A submerged pool robot comes out too light and too ready to roll over. Put a weight low down in each of its two side frames. Each must pull down with at least 1.3 N in water, after its own buoyancy.

The free space in a frame is 83 mm long between two screw bosses, 55 mm high, and 6.2 mm deep under a screwed cover. The frame's pocket will be moulded round your part with 0.5 mm of room on each side, so the part needs no fixing of its own. The pocket floods. The water is chlorinated or salt, and rust must not stain the pool. Nothing loads the weight except its own mass when the robot is set down hard. We need 40,000 a year, at the lowest cost that does the job.

With only 6.2 mm of depth, the material has to be dense; it also has to survive salt and chlorine uncoated. Stainless steel 316 does both.

A block of 80 x 45 x 6 mm has 21.6 cm³. At 8.0 g/cm³ it weighs 173 g, and in water it still pulls with 0.0216 x 7.0 x 9.81 = 1.5 N, above the 1.3 N asked for.

The pocket and its cover hold it, so it has no holes, steps or threads. That lets it be sawn from cold-drawn flat bar of the finished width and thickness, with one cut per piece and no tool to pay for. Hot-rolled bar won't do: it may come 0.5 mm over its 6 mm, and the space under the cover is only 6.2 mm deep. Tumbling takes off the burrs, which would otherwise scrape the plastic pocket, and passivating removes the iron that the saw leaves on the cut faces.

CAD program (build123d, mm):

```python
"""Trim weight."""

import math
from build123d import *

DRAFT = 0.7
TRIM = (80, 45, 6)  # flat bar; two of these, with foam floats high in the robot's shell, leave the flooded robot 6 N heavy in water, and upright


def tan(degrees):
    return math.tan(math.radians(degrees))


def oblong(width, length, radius, z):
    wire = Wire.make_rect(width, length)
    return (wire.fillet_2d(radius, wire.vertices()) if radius > 0 else wire).moved(Pos(0, 0, z))


class Pad(BasePartObject):
    """A block or rib with rounded corners that narrows by its draft; a negative height hangs down."""

    def __init__(self, width, length, height, radius=0, draft=DRAFT, mode=Mode.ADD):
        less = abs(height) * tan(draft)
        ends = oblong(width, length, radius, 0), oblong(width - 2 * less, length - 2 * less, radius and max(radius - less, 0.2), height)
        super().__init__(Solid.make_loft(ends, ruled=True), mode=mode)


with BuildPart() as weight:
    Pad(*TRIM, draft=0)

result = weight.part
```
